A toy drone's battery slides in from the tail until a latch snaps up behind it. Something ahead of the battery must take up the slack and keep it against the latch.
- Front wall: a flat plastic face, 15 mm wide and 6.5 mm high, standing on the deck.
- Battery: a soft pouch with an end face 19 × 7 mm and rounded edges. Latched, it stops 1.4 mm from the wall.
- Push on the latch: about 3 N.
- The pouch must not be dented at one spot.
- The piece stays on the wall when the battery is out, and is fitted by hand without loose glue.
- Dry use, 5 to 35 °C.
- One per aircraft, 50,000 a year.

Foam gives a soft push over a wide area, which a pouch cell needs and a spring would not give. The pad is die-cut from 2 mm self-adhesive sheet, so it needs no mould and sticks straight to the wall.

It measures 14 × 5.5 mm, which leaves 0.5 mm of wall showing on each side and 1 mm in all above and below, for placing by hand. The corners are rounded to 1 mm.

In the 1.4 mm gap the sheet is squeezed by 0.6 mm, or 30%. To give 3 N over 76 mm², the foam must push back with 3 / 76 = 0.039 MPa at that squeeze, and that figure selects the grade. Foam slowly takes a set, so the push after long storage with the battery in place is to be tested.

The part in OpenSCAD (millimetres):

```openscad
// Battery pad.

$fn = 96;

PAD = [14, 5.5];
PAD_CORNER = 1;
PAD_FREE = 2;

linear_extrude(PAD_FREE)
    offset(r = PAD_CORNER)
        square([PAD.x - 2 * PAD_CORNER, PAD.y - 2 * PAD_CORNER], center = true);
```
